A grease pump's lid is clamped to the pail by three radial screws, and hose and coupling are stowed on top of it. At one screw, this bracket serves both purposes. Radii are from the lid's axis, heights from its flat top.

- Lid: flat from radius 110 to 150 mm; rim at 157.5 mm, with a 7 mm hole 12.5 mm below the top.
- Screw: M6 x 50 wing screw through that hole, for pail rims of 260 to 310 mm diameter. Its nut, 5 mm high with a 7.9 mm pilot, is held outside the rim.
- Clamping force: 0.4 Nm / (0.2 × 6 mm) = about 330 N.
- Hose: 17.4 mm, wound round the lid in two turns from radius 126 mm outwards; it must not slip off upwards.
- Coupling: 58 mm long, at most 26 mm across with its plug, parked above the hose and at right angles to the radius.
- Outdoor use; 2,000 a year.

One laser-cut blank of 2 mm S355 can hold the nut, the hose and the coupling, and needs no tool of its own beyond simple bending. It is spot welded to the lid and then painted, so that the joint is coated too.

The outer leg stands at radius 175 mm. The 50 mm screw then reaches in to 125 mm, enough for the smallest rim at 130 mm. Clamping bends the 38 mm wide leg: 330 N × 13.5 mm / 25.3 mm³ = 176 MPa, about half of yield.

The hook leaves 32 mm of height for the hose. It reaches out to radius 158 mm, past the middle of the second turn at 152 mm.

Two rings turn up from the hook's sides, 48 mm apart over their outer faces, so the 58 mm coupling rests in both. Their 29 mm holes leave 1.5 mm round the plug. All bends have a 2 mm inner radius, equal to the sheet's thickness.

CAD program (FreeCAD, mm):

```python
"""Ring bracket. The bracket with two rings, in which the coupling is parked."""

import math

import FreeCAD as App
import Part
from FreeCAD import Vector

EDGE = 0.5  # straight sheet between a ring's bend and its neck
STRIP_T, STRIP_R = 2, 2  # thickness of the sheet and inner radius of its bends
LID_H = 21
BRACKET_W, BRACKET_OUT, BRACKET_IN, BRACKET_DROP, HOOK_H, HOOK_L, BRACKET_CORNER = 38, 175, 124, 26, 36, 42, 2
RING_IN, RING_D, RING_HOLE, RING_X, RING_Z, RING_NECK, RING_SPAN = 116, 35, 29, 145, 56.5, 20, 48
WING_Z = 8.5
NUT_HOLE = 8


def bent(points, radius, thickness):
    """Section of sheet whose middle runs through the points; radius is the inner one.
    All bends are square."""
    r = radius + thickness / 2
    ways = [(q - p).normalize() for p, q in zip(points, points[1:])]
    normal = ways[0].cross(ways[1])
    sides, ends = [], []
    for offset in (-thickness / 2, thickness / 2):
        edges = []
        start = last = points[0] + normal.cross(ways[0]) * offset
        for p, a, b in zip(points[1:], ways, ways[1:]):
            centre = p - a * r + b * r
            bend = r - offset * normal.cross(a).dot(b)
            first, end = centre - b * bend, centre + a * bend
            middle = centre + (a - b) * (bend / math.sqrt(2))
            edges.append(Part.LineSegment(last, first).toShape())
            edges.append(Part.Arc(first, middle, end).toShape())
            last = end
        end = points[-1] + normal.cross(ways[-1]) * offset
        edges.append(Part.LineSegment(last, end).toShape())
        sides.append(edges)
        ends.append((start, end))
    # out along one side, back along the other
    outline = sides[0] + [Part.LineSegment(ends[0][1], ends[1][1]).toShape()]
    outline += sides[1][::-1] + [Part.LineSegment(ends[1][0], ends[0][0]).toShape()]
    return Part.Face(Part.Wire(outline))


def make_bracket(inner=BRACKET_IN):
    """About the lid's axis, z = 0 on the lid; the hose is wound under its hook."""
    h = STRIP_T / 2
    points = [(BRACKET_OUT - h, -BRACKET_DROP), (BRACKET_OUT - h, h), (inner + h, h), (inner + h, HOOK_H - h),
              (inner + HOOK_L, HOOK_H - h)]
    section = bent([Vector(x, -BRACKET_W / 2, z) for x, z in points], STRIP_R, STRIP_T)
    bracket = section.extrude(Vector(0, BRACKET_W, 0))
    # corners at the foot and at the end of the hook
    corners = [e for e in bracket.Edges
               if abs(e.Length - STRIP_T) < 0.01
               and (abs(e.CenterOfMass.z + BRACKET_DROP) < 0.01 or abs(e.CenterOfMass.x - inner - HOOK_L) < 0.01)]
    bracket = bracket.makeFillet(BRACKET_CORNER, corners)
    return bracket.cut(Part.makeCylinder(NUT_HOLE / 2, STRIP_T, Vector(BRACKET_OUT, 0, WING_Z - LID_H), Vector(-1, 0, 0)))


def ring_ear(neck):
    """A ring about the origin, on a neck that runs so far toward -z."""
    r, w, y = RING_D / 2, RING_NECK / 2, -STRIP_T / 2
    # fillet between ring and neck
    cx = w + STRIP_R
    cz = -math.sqrt((r + STRIP_R) ** 2 - cx ** 2)
    centre = Vector(cx, y, cz)
    to_ring = Vector(-cx, 0, -cz).normalize()
    on_ring = centre + to_ring * STRIP_R
    middle = centre + (to_ring + Vector(-1, 0, 0)).normalize() * STRIP_R
    on_neck = Vector(w, y, cz)
    foot = Vector(w, y, -neck)

    def other(p):
        return Vector(-p.x, p.y, p.z)

    outline = Part.Wire([
        Part.Arc(on_ring, Vector(0, y, r), other(on_ring)).toShape(),
        Part.Arc(other(on_ring), other(middle), other(on_neck)).toShape(),
        Part.LineSegment(other(on_neck), other(foot)).toShape(),
        Part.LineSegment(other(foot), foot).toShape(),
        Part.LineSegment(foot, on_neck).toShape(),
        Part.Arc(on_neck, middle, on_ring).toShape(),
    ])
    ear = Part.Face(outline).extrude(Vector(0, STRIP_T, 0))
    return ear.cut(Part.makeCylinder(RING_HOLE / 2, STRIP_T, Vector(0, y, 0), Vector(0, 1, 0)))


side, root = (RING_SPAN - STRIP_T) / 2, HOOK_H + STRIP_R + EDGE
points = [(-side, root), (-side, HOOK_H - STRIP_T / 2), (side, HOOK_H - STRIP_T / 2), (side, root)]
section = bent([Vector(RING_X - RING_NECK / 2, y, z) for y, z in points], STRIP_R, STRIP_T)
strap = section.extrude(Vector(RING_NECK, 0, 0))
ear = ring_ear(RING_Z - root)
ears = [ear.translated(Vector(RING_X, y, RING_Z)) for y in (-side, side)]

result = make_bracket(RING_IN).fuse([strap] + ears).removeSplitter()
Part.show(result)
```
